The left travel drive of a tracked undercarriage is screwed to this plate, which passes its torque and pull into a hand-welded frame.

- Datum: the drive's axle. The joint face is vertical and faces outward.
- Drive: 240 mm flange, 190 mm spigot, nine M12 screws on a 216 mm circle, one straight behind the axle. Its inner end, 189.5 mm across, must pass through from outside.
- Frame: the edge is welded into a rim. The rim's inside runs level 157 mm below the axle, follows a 157 mm radius behind it, then slopes down toward the front at 26 degrees. A vertical end plate stands 255 mm ahead of the axle.
- Load: 3,770 N m, and up to 48 kN along the machine, 50 mm outboard of the joint face.
- The finished seat must line up with the drive on the other side.
- Outdoors, in mud. 300 a year.

Welding by hand will pull this plate out of true, so I treat it as a blank first and a machined seat later. The outline is laser-cut from 20 mm S355, which welds well, and follows the rim and the end plate.

After welding, a 246 mm seat is faced 3 mm deep. It clears the 240 mm flange by 3 mm all round, and 17 mm of plate remain under it. The 190 mm pilot is bored right through in the same setting, so the drive's inner end can pass. A 1 mm chamfer leads the spigot in.

The pilot takes the track's pull: 48,000 / (190 × 16) = 16 MPa. The screws clamp against the torque, which is 3,770 / 0.108 = 35 kN at their circle, and against the tilting moment of 48 kN × 50 mm = 2,400 N m. Their nine holes are 13 mm and are drilled from the same centre as the pilot.

The part in build123d (millimetres):

```python
"""Left motor plate, the right one mirrored: the axle is the z axis, x points down, y ahead, and the seat faces outward, to -z."""

from collections import namedtuple
from math import cos, radians, sin, tan
from build123d import *

Drilling = namedtuple("Drilling", "at along d depth tap ream seat sink flat", defaults=(None, False, None, None, False))
DOWN = (0, 0, -1)
DRILL_POINT, LEAD_IN, REAM_STOCK, REAM_RUN_ON = 118, 0.5, 0.3, 1


def polar(radius, angle):
    return radius * cos(radians(angle)), radius * sin(radians(angle))


def circle_of(radius, count, first=0):
    return [polar(radius, first + k * 360 / count) for k in range(count)]


DRIVE_Y = -720
FRAME_REAR = -445
END_T = 20
RIM_R = 165
RIM_T = 8
RIM_SLOPE = 26
MOTOR_PLATE_T, MOTOR_SEAT_D, MOTOR_SEAT_DEPTH = 20, 246, 3  # seat and pilot are cut after welding
MOTOR_PILOT = 190
MOTOR_PCD = 216
BOLTS = 9
FIRST_BOLT = 270
MOTOR_BOLTS = circle_of(MOTOR_PCD / 2, BOLTS, FIRST_BOLT)
MOTOR_PLATE_HOLES = [Drilling((*p, MOTOR_PLATE_T - MOTOR_SEAT_DEPTH), DOWN, 13, MOTOR_PLATE_T) for p in MOTOR_BOLTS]


def chamfered(outline):
    """The (radius, z) corners of a turned outline, which is given as (diameter, z) or (diameter, z, chamfer)."""
    points, corners = [Vector(p[0] / 2, p[1]) for p in outline], []
    for k, (here, given) in enumerate(zip(points, outline)):
        if len(given) > 2:
            corners += [here + (other - here).normalized() * given[2] for other in (points[k - 1], points[(k + 1) % len(points)])]
        else:
            corners.append(here)
    return [(p.X, p.Y) for p in corners]


def half_section(outline):
    with BuildSketch(Plane.XZ) as section:
        with BuildLine():
            Polyline(*chamfered(outline), close=True)
        make_face()
    return section.sketch


def drilled(holes):
    """What the drills, taps and reamers take away. Threads are plain, at the major diameter."""
    cutters = []
    for h in holes:
        top, wall = 0, []
        if h.seat:
            wall, top = [(h.seat[0], 0), (h.seat[0], h.seat[1])], h.seat[1]
        mouth = h.tap[0] if h.tap else h.d
        sink = h.sink or (mouth + 2 * LEAD_IN if (h.tap or h.ream) and not h.seat else mouth)
        wall += [(sink, top), (mouth, top + (sink - mouth) / 2)] if sink > mouth else [(mouth, top)]
        if h.tap:
            wall += [(mouth, h.tap[2]), (h.d, h.tap[2])]
        wall.append((h.d, h.depth))
        if h.ream:
            wall += [(h.d - REAM_STOCK, h.depth), (h.d - REAM_STOCK, h.depth + REAM_RUN_ON)]
        d, end = wall[-1]
        wall.append((0, end if h.flat else end + d / 2 / tan(radians(DRILL_POINT / 2))))
        with BuildPart() as cutter:
            revolve(half_section([(0, 0), *wall]), Axis.Z)
        cutters.append(Plane(h.at, z_dir=h.along) * cutter.part)
    return cutters


RIM_REACH = FRAME_REAR - END_T - DRIVE_Y


def bracket_outline(radius, square_end=False):
    """Round behind the axle, level below it and sloping above it, out to the end plate; x points down, y ahead."""
    tangent = Vector(polar(radius, 180 - RIM_SLOPE))
    leg = (RIM_REACH - (RIM_R * sin(radians(RIM_SLOPE)) if square_end else tangent.Y)) / cos(radians(RIM_SLOPE))
    return [Vector(radius, RIM_REACH), Vector(radius, 0), Vector(0, -radius), tangent, tangent + Vector(polar(leg, 90 - RIM_SLOPE))]


def make_motor_plate():
    """For the right side; the drive's flange lies in the seat on its top face."""
    with BuildPart() as plate:
        with BuildSketch():
            with BuildLine():
                foot, low, rear, high, head = bracket_outline(RIM_R - RIM_T)
                Polyline(high, head, foot, low)
                ThreePointArc(low, rear, high)
            make_face()
        extrude(amount=MOTOR_PLATE_T)
        with Locations((0, 0, MOTOR_PLATE_T)):
            CounterBoreHole(MOTOR_PILOT / 2, MOTOR_SEAT_D / 2, MOTOR_SEAT_DEPTH)
        chamfer(plate.edges().filter_by(GeomType.CIRCLE).group_by(SortBy.RADIUS)[0].sort_by(Axis.Z)[-1], 2 * LEAD_IN)
        add(drilled(MOTOR_PLATE_HOLES), mode=Mode.SUBTRACT)
    return plate.part


with BuildPart() as plate:
    add(make_motor_plate())
    mirror(about=Plane.XY, mode=Mode.REPLACE)

result = plate.part
```
